When a robot arm weighing 1.5 t is replaced, the new one has to be lowered by crane on to two locating pins that nobody can see under its foot. This part gives the foot an edge to come down against.

- The arm's foot is 670 square with cut corners; its front edge is straight for at least 300 and lies 335 from the arm's axis.
- The seat plate under it ends 370 from the axis.
- The seat has two M10 threads, 349 from the axis and 100 to either side of the middle.
- The pins stand 15 above the seat, their tips tapered by 1.6 all round.
- It is set once, against the first arm after that has been bolted down on its pins.
- It takes nudges from a hanging arm, no working load. One to a machine, 40 a year.

The foot must touch this edge before it reaches the pins. They stand 15 high, so I make the bar 18: the foot is guided for the last 3 mm before the pins meet their holes.

The bar is 280 long, to square the foot up and still lie on its straight part. At 28 wide it just touches the foot when centred on its threads, and ends 7 inside the seat's edge.

The M10 screws pass through 11 mm holes. That half millimetre each way lets the fitter set the bar to the first arm's foot before tightening, so its place comes from the arm and needs no close tolerance. A 0.3 feeler strip goes between them: hard against the first foot, the bar would hold a slightly longer one off its pins. The pins' tapered tips draw the foot over so small a gap. If a later foot is more than 0.3 longer, it must be lifted clear and the screws slackened to let it down. But the gap takes 0.3 of the bar's half millimetre outward and leaves 0.2 for a foot that is over size, the first or a later one. Where that runs out, the bar's edge must be milled back. Counterbores 11 deep sink the heads, so a swinging foot can't catch on them.

Mild steel S235 is enough for nudges. It is milled all round from flat bar, which gives a straight edge, and blackened, because paint would chip there.

The model, in FreeCAD:

```python
"""Datum bar. It is set to the arm's foot, 0.3 off it, once that stands on its pins.

The origin lies on the seat under the middle of the bar, 349 in front of the arm's axis.
"""

import FreeCAD as App
import Part
from FreeCAD import Vector

CLEAR = {5: 5.5, 6: 6.6, 8: 9, 10: 11, 12: 13.5, 16: 17.5, 20: 22}  # ISO 273 clearance holes
COUNTERBORE = {6: (11, 7), 8: (15, 9), 10: (18, 11), 12: (20, 13)}  # for ISO 4762 heads
DATUM_L, DATUM_W, DATUM_H, DATUM_SCREW_XS = 280, 28, 18, (-100, 100)

bar = Part.makeBox(DATUM_L, DATUM_W, DATUM_H, Vector(-DATUM_L / 2, -DATUM_W / 2, 0))
for x in DATUM_SCREW_XS:
    bore_d, bore_depth = COUNTERBORE[10]
    hole = Part.makeCylinder(CLEAR[10] / 2, DATUM_H + 2, Vector(x, 0, -1))
    counterbore = Part.makeCylinder(bore_d / 2, bore_depth + 1, Vector(x, 0, DATUM_H - bore_depth))
    bar = bar.cut(hole).cut(counterbore)

result = bar
Part.show(result)
```
